The magnets of an eight-pole servo motor sit on a core of thin sheets, pressed on the shaft. This is the repeating sheet: 279 of them and one end sheet make 140 mm, so 837,000 are needed a year.
- Shaft seat: 50.06 mm, with a keyway 8 mm wide and 3 mm deep, centred on a pole.
- Magnets: arcs of 38° with an inside diameter of 85.1 mm, glued on at 45° pitch. They must be located round the core while the glue sets.
- Each pole sends 0.75 T across a gap at 48 mm radius, and the flux returns through the sheet.
- The core passes 87.6 N m to the shaft at peak, and turns at up to 3,000 rpm.
- The sheets must reach the press as one stack, in line, without loose handling.

At 837,000 a year everything has to come out of one progressive die. The sheet is 0.5 mm M400-50A electrical steel.

The rim is 85 mm, which leaves 0.05 mm for glue under the magnets. Eight nibs, 4.8 mm wide and 1.2 mm high, stand in the 5.2 mm gaps between poles and locate the magnets without a fixture.

The ring is 17.5 mm wide. Half a pole's flux, 0.75 T over 15.9 mm of arc, makes about 0.7 T in it, far from saturation.

The 50 mm bore grips the seat by 0.06 mm. A tongue, 7.94 mm wide and 2.7 mm high, runs in the keyway, so the core needs no separate key.

Four half-sheared pegs, 2.5 mm across and 0.3 mm high, press into the pits of the next sheet and lock the stack in the die. They lie on pole centres, where the ring carries the least flux round it.

The model, in FreeCAD:

```python
"""Rotor lamination. Each peg sits in the pit of the next sheet."""

from math import cos, radians, sin, sqrt
import FreeCAD as App
import Part
from FreeCAD import Vector

CORE_SEAT = 50
CORE_KEYWAY, CORE_KEYWAY_DEEP = 8, 3
SHEET = 0.5
POLES = 8
ROTOR_CORE = 85
NIB_WIDE, NIB_HIGH = 4.8, 1.2
INTERLOCK = 2.5
INTERLOCK_HIGH = 0.3
INTERLOCK_CIRCLE = 60


def ring_of(circle, count, first):
    """Points evenly round a circle of that diameter, the first at that angle."""
    turns = [radians(first + k * 360 / count) for k in range(count)]
    return [(circle / 2 * cos(t), circle / 2 * sin(t)) for t in turns]


INTERLOCKS = ring_of(INTERLOCK_CIRCLE, 4, 45)


def tab(circle, high, wide, r):
    """Edges of a round-cornered tab on a circle of that diameter, from -y to +y.

    It stands out of the circle by high, or into it where high is negative.
    """
    y = wide / 2
    root = sqrt((circle / 2) ** 2 - y ** 2)
    tip = circle / 2 + high
    side = r if high > 0 else -r
    bend = r * (1 - sqrt(0.5))
    tip_bend = tip - side * (1 - sqrt(0.5))
    return [
        Part.LineSegment(Vector(root, -y, 0), Vector(tip - side, -y, 0)).toShape(),
        Part.Arc(Vector(tip - side, -y, 0), Vector(tip_bend, -y + bend, 0), Vector(tip, -y + r, 0)).toShape(),
        Part.LineSegment(Vector(tip, -y + r, 0), Vector(tip, y - r, 0)).toShape(),
        Part.Arc(Vector(tip, y - r, 0), Vector(tip_bend, y - bend, 0), Vector(tip - side, y, 0)).toShape(),
        Part.LineSegment(Vector(tip - side, y, 0), Vector(root, y, 0)).toShape(),
    ]


def rotor_bore():
    """The rotor sheet's hole, with the tongue that keys it to the shaft."""
    wide = CORE_KEYWAY - 0.06
    edges = tab(CORE_SEAT, -(CORE_KEYWAY_DEEP - 0.3), wide, 0.5)
    root = sqrt((CORE_SEAT / 2) ** 2 - (wide / 2) ** 2)
    edges.append(Part.Arc(Vector(root, wide / 2, 0), Vector(-CORE_SEAT / 2, 0, 0), Vector(root, -wide / 2, 0)).toShape())
    return Part.Face(Part.Wire(edges))


def rotor_outline():
    """The nibs on the rim space the magnets."""
    pitch = 360 / POLES
    root = sqrt((ROTOR_CORE / 2) ** 2 - (NIB_WIDE / 2) ** 2)
    next_root = App.Rotation(Vector(0, 0, 1), pitch).multVec(Vector(root, -NIB_WIDE / 2, 0))
    half = radians(pitch / 2)
    middle = Vector(ROTOR_CORE / 2 * cos(half), ROTOR_CORE / 2 * sin(half), 0)

    # one nib and the rim up to the next
    sector = tab(ROTOR_CORE, NIB_HIGH, NIB_WIDE, 0.5)
    sector.append(Part.Arc(Vector(root, NIB_WIDE / 2, 0), middle, next_root).toShape())

    edges = []
    for k in range(POLES):
        angle = 180 / POLES + k * pitch
        edges += [e.rotated(Vector(0, 0, 0), Vector(0, 0, 1), angle) for e in sector]
    return Part.Face(Part.Wire(edges))


lamination = rotor_outline().extrude(Vector(0, 0, SHEET))
lamination = lamination.cut(rotor_bore().extrude(Vector(0, 0, SHEET)))

pegs = [Part.makeCylinder(INTERLOCK / 2, INTERLOCK_HIGH, Vector(x, y, SHEET)) for x, y in INTERLOCKS]
pits = [Part.makeCylinder(INTERLOCK / 2, INTERLOCK_HIGH, Vector(x, y, 0)) for x, y in INTERLOCKS]
lamination = lamination.fuse(pegs).cut(pits)

result = lamination
Part.show(result)
```
